Two motor leads, 5 and 4 mm thick, come out of a robot's wrist along its bend axis and end in fixed plugs beside it. Over the wrist's ±130° they wind up and unwind as a short coil of two turns. Its mean radius goes from 25 to 36 mm, with the leads side by side and the outermost edge 4.5 mm further out. Give that coil a room where it slides without wearing through, for years of welding moves.

The part sits on a bearing cap. From the cap's outer face: a Ø40 bore on the axis, through which the leads come; two M3 threads on Ø56, on the line square to the arm; and four M3 screw heads, Ø5.5 and 3 mm high, on Ø74 at 45° to it. A smooth slide disc in the cover lies 24.3 mm above. The surrounding recess is Ø89. The leads leave for their clip at 153° round the axis, counted anticlockwise from the arm's forward direction as seen from the cover. 300 a year.

Sliding decides the material: acetal is slippery against cable jackets and needs no grease. At 300 a year it is turned from rod, then milled.

The room has a radius of 41.5 mm. The widest coil reaches 36 + 4.5 = 40.5 mm, so it fills the room but doesn't jam. A 2 mm wall brings the outside to Ø87, and the floor under it is Ø87.2, inside the Ø89 recess. The height of 23 mm leaves 1.3 mm to the slide disc, less than either lead, so none can slip over the edge.

The floor is 4 mm thick. Four Ø7 holes through it clear the cap's 3 mm screw heads, and its own two screws are sunk 2 mm. A 5 mm long spigot centres the drum in the cap's bore. Through it runs a Ø34 hole with its inner edge chamfered, where the leads come up.

The wall has a 30 mm gap at 153° for the leads to leave. It stops level with the floor. A round plunge 1.5 mm into the floor would take in most of the cap's screw head at 135° and leave 2.5 mm of floor round it, so the 3 mm head would stand 0.5 mm proud just where the leads slide out. With the full 4 mm of floor there, the head lies 1 mm below it.

Sharp edges at the gap and at the holes in the floor would wear into the jackets that slide over them. So the two ends of the wall are full rounds of 1 mm radius, and the floor's upper edges, at its rim and at every hole, are rounded to 0.5 mm. The floor reaches 0.1 mm out beyond the wall, so that its rounded rim runs through the gap from end to end.

The part in FreeCAD (millimetres):

```python
"""Coil drum."""

import math
import FreeCAD as App
import Part
from FreeCAD import Vector


def polar(radius, angle):
    return Vector(radius * math.cos(math.radians(angle)), radius * math.sin(math.radians(angle)), 0)


def ring(circle, count, start=0):
    return [polar(circle / 2, start + 360 * k / count) for k in range(count)]


def bevelled(profile):
    """A profile of (radius, z) with each corner that has a third number chamfered by it."""
    points = []
    for k, (r, z, *size) in enumerate(profile):
        for other in (profile[k - 1], profile[(k + 1) % len(profile)]) if size else ():
            share = size[0] / math.dist((r, z), other[:2])
            points.append((r + (other[0] - r) * share, z + (other[1] - z) * share))
        points += [] if size else [(r, z)]
    return points


def section(profile):
    """Half section of a round piece about Z."""
    points = [Vector(r, 0, z) for r, z in bevelled(profile)]
    return Part.Face(Part.makePolygon(points + points[:1]))


def open_ring(inner, outer, angle, gap, z=0):
    """The outline of a ring between two radii, with a gap at an angle and full round ends beside it."""
    half = math.degrees(math.asin((gap + outer - inner) / (outer + inner)))
    a, b = angle + half, angle + 360 - half
    middle, end = (inner + outer) / 2, (outer - inner) / 2
    arcs = [
        Part.Arc(polar(outer, a), polar(outer, angle + 180), polar(outer, b)),
        Part.Arc(polar(outer, b), polar(middle, b) + polar(end, b + 90), polar(inner, b)),
        Part.Arc(polar(inner, b), polar(inner, angle + 180), polar(inner, a)),
        Part.Arc(polar(inner, a), polar(middle, a) + polar(end, a - 90), polar(outer, a)),
    ]
    return Part.Face(Part.Wire([arc.toShape() for arc in arcs])).translated(Vector(0, 0, z))


def edges_at(shape, z):
    """The edges that lie level at a height."""
    return [e for e in shape.Edges if all(abs(h - z) < 1e-4 for h in (e.CenterOfMass.z, e.Vertexes[0].Z, e.Vertexes[-1].Z))]


LEAD = 0.5  # lead-in chamfer
FORK_CAP_AT = ring(74, 4, 45)
FORK_CAP_BORE = 40
COIL_ROOM_R, COIL_WALL, COIL_FLOOR, COIL_DRUM_H, COIL_BORE, COIL_DRUM_AT = 41.5, 2, 4, 23, 34, ring(56, 2, 90)
COIL_EXIT = 153
COIL_EXIT_W = 30
COIL_RIM_R = COIL_ROOM_R + COIL_WALL + 0.1  # the floor reaches out beyond the wall, so that its rounded rim runs through the gap
COIL_EDGE = 0.5  # radius of the floor's upper edges, which the leads slide over
COIL_BASE = [
    (COIL_BORE / 2, -5, LEAD), (FORK_CAP_BORE / 2 - 0.1, -5, LEAD), (FORK_CAP_BORE / 2 - 0.1, 0), (COIL_RIM_R, 0, LEAD),
    (COIL_RIM_R, COIL_FLOOR), (COIL_BORE / 2, COIL_FLOOR, 1.5),
]
COIL_WALL_FOOT = COIL_FLOOR - 1  # inside the floor, below the rounding of its rim

cuts = []
# screws, with counterbores
for at in COIL_DRUM_AT:
    cuts.append(Part.makeCylinder(3.4 / 2, COIL_FLOOR, at))
    cuts.append(Part.makeCylinder(6.5 / 2, 2, at + Vector(0, 0, COIL_FLOOR - 2)))
# cap screw heads
for at in FORK_CAP_AT:
    cuts.append(Part.makeCylinder(7 / 2, COIL_FLOOR, at))

drum = section(COIL_BASE).revolve(Vector(0, 0, 0), Vector(0, 0, 1), 360)
drum = drum.cut(cuts).removeSplitter()
drum = drum.makeFillet(COIL_EDGE, edges_at(drum, COIL_FLOOR))

# The gap ends level with the floor, which keeps the cap's screw heads below the leads
wall = open_ring(COIL_ROOM_R, COIL_ROOM_R + COIL_WALL, COIL_EXIT, COIL_EXIT_W, COIL_WALL_FOOT)
wall = wall.extrude(Vector(0, 0, COIL_DRUM_H - COIL_WALL_FOOT))
wall = wall.makeChamfer(LEAD, edges_at(wall, COIL_DRUM_H))

result = drum.fuse(wall).removeSplitter()
Part.show(result)
```
